Between a robot's floor plate and the deck 152 mm above it stand two of these walls, each carrying up to 280 N; 400 a year. Measure x outward from the robot's middle, y from the axle, z from the floor plate. Screws come at x 92, y ±53 and ±73 (M6, floor) and x 137, y 0 and ±80 (M4, deck).

A wheel arm swings outside x 122 about y −63, z −46. Its 16 mm buffer sleeve reaches in to x 106 at y 0, z 36, and must be stopped 9° up and 7° down. Its 7 mm cable pillar at y −28, z 33 also passes. Inside sit a motor driver (M4, 96 × 44 about z 108), a clip (M4, y −72, z 113), a 6.5 mm cable that runs down through the floor at x 92.5, y 0 and swings about 7 mm each way with the arm, and a 16 mm bush at x 94, y 37. The opposite wall meets all this with y reversed.

One wall should serve both sides, so every feature that isn't on the middle line appears twice, at plus and minus y. It is a Z folded from 4 mm S235: a foot turned inward, an upright with its outer face at x 118, 4 mm clear of the arm, and a top flange turned outward to the deck's screws. Laser and press brake need no dies of their own.

The buffer works in a window of the upright. Its height of 33 mm is the sleeve's travel plus its diameter, so the edges themselves end the swing and no bracket is needed. Its width of 96 mm lets the cable pillar through, which reaches about 45 mm from the middle at full lift, on either side.

The deck's screws sit 21 mm outside the upright: 280 N × 21 mm = 5.9 N m. Beside the window 104 mm of the 200 mm width is left, and the stress there is about 21 MPa. The clip's and the deck's holes are tapped in the sheet, and the driver's are clearance holes.

The model, in CadQuery:

```python
"""Side wall. Here z counts from the ground, 94 below the top of the floor plate."""

import math

import cadquery as cq

FLOOR_Z, FLOOR_T = 84, 10
FLOOR_TOP = FLOOR_Z + FLOOR_T
LIDAR_DECK_Z = 246
WALL_T, WALL_X, WALL_L, WALL_FOOT_X, WALL_TOP_X = 4, 116, 200, 78, 150  # WALL_X at mid sheet
WALL_SCREW_X, DECK_SCREW_X, DECK_SCREW_Y = 92, 137, 80
BUSH_X, BUSH_Y, BUSH_HOLE, BUSH_PLAY = 94, 37, 16, 1.2  # way of the brake's lead through the floor; its plug passes it
LEAD_WAY_X, LEAD_WAY_W = (85, 101), 32  # the motor's cable swings in this opening of floor and wall, clear of its edges
PIVOT_Y = -63
PIVOT_Z = 48
ARM_DROOP, ARM_BUMP = 7, 9  # degrees; they let the wheel go 8 mm down into a dip and 10 mm up over a sill
STOP_Z = 130
STOP_D = 16
STOP_WINDOW_W = 96
BLOCK_PITCH = 20
LOOP_Z = 116
LOOP_R = 51
WALL_CLIP_Y = -72
CLIP_REACH = 11
LOOP_TOP = LOOP_Z + 2 * LOOP_R
DRIVER_Z = 202
DRIVER_SCREWS = (96, 44)
CLEARANCE = {2.2: 2.5, 2.9: 3.2, 3: 3.4, 4: 4.5, 5: 5.5, 6: 6.6, 8: 9}
FAR = 600


def grid(pitch, x=0, y=0):
    """The corners of a rectangle about x, y; two points where one pitch is 0."""
    return sorted({(x + i * pitch[0] / 2, y + j * pitch[1] / 2) for i in (-1, 1) for j in (-1, 1)})


def swung(y, z, angle):
    """Where a point of a swing arm lies when the arm has turned."""
    a, dy, dz = math.radians(angle), y - PIVOT_Y, z - PIVOT_Z
    return PIVOT_Y + dy * math.cos(a) - dz * math.sin(a), PIVOT_Z + dy * math.sin(a) + dz * math.cos(a)


BLOCK_POINTS = grid((0, BLOCK_PITCH), WALL_SCREW_X, PIVOT_Y)
WALL_POINTS = [(x, -y) for x, y in BLOCK_POINTS]
DECK_POINTS = [(DECK_SCREW_X, y) for y in (-DECK_SCREW_Y, 0, DECK_SCREW_Y)]
WALL_CLIP_HOLES = [(y, LOOP_TOP - CLIP_REACH) for y in (WALL_CLIP_Y, -WALL_CLIP_Y)]  # for either side of the robot


def holes(d, points, plane="XY"):
    return cq.Workplane(plane).pushPoints(points).circle(d / 2).extrude(FAR)


def edge_at(x, z):
    return cq.selectors.NearestToPointSelector((x, 0, z))


x0, x1 = WALL_X - WALL_T / 2, WALL_X + WALL_T / 2
foot_top, deck_under = FLOOR_TOP + WALL_T, LIDAR_DECK_Z - WALL_T
low, high = swung(0, STOP_Z, -ARM_DROOP)[1] - STOP_D / 2, swung(0, STOP_Z, ARM_BUMP)[1] + STOP_D / 2

# a strip bent twice, with an inside radius of one thickness
wall = (
    cq.Workplane("XZ")
    .polyline([
        (WALL_FOOT_X, FLOOR_TOP),
        (x1, FLOOR_TOP),
        (x1, deck_under),
        (WALL_TOP_X, deck_under),
        (WALL_TOP_X, LIDAR_DECK_Z),
        (x0, LIDAR_DECK_Z),
        (x0, foot_top),
        (WALL_FOOT_X, foot_top),
    ])
    .close()
    .extrude(WALL_L / 2, both=True)
    .edges(edge_at(x0, foot_top) + edge_at(x1, deck_under))
    .fillet(WALL_T)
    .edges(edge_at(x1, FLOOR_TOP) + edge_at(x0, LIDAR_DECK_Z))
    .fillet(2 * WALL_T)
)

lead_way = (
    cq.Workplane("XY")
    .moveTo(sum(LEAD_WAY_X) / 2, 0)
    .rect(LEAD_WAY_X[1] - LEAD_WAY_X[0], LEAD_WAY_W)
    .extrude(FAR)
    .edges("|Z")
    .fillet(5)
)
# its edges end the arm's swing
stop_window = (
    cq.Workplane("YZ")
    .moveTo(0, (low + high) / 2)
    .rect(STOP_WINDOW_W, high - low)
    .extrude(FAR)
    .edges("|X")
    .fillet(3)
)

result = (
    wall
    .cut(holes(CLEARANCE[6], BLOCK_POINTS + WALL_POINTS))
    .cut(holes(BUSH_HOLE + BUSH_PLAY, grid((0, 2 * BUSH_Y), BUSH_X)))  # for either side of the robot
    .cut(lead_way)
    .cut(holes(4, WALL_CLIP_HOLES, "YZ"))
    .cut(holes(4, DECK_POINTS))
    .cut(stop_window)
    .cut(holes(CLEARANCE[4], grid(DRIVER_SCREWS, 0, DRIVER_Z), "YZ"))
)
```
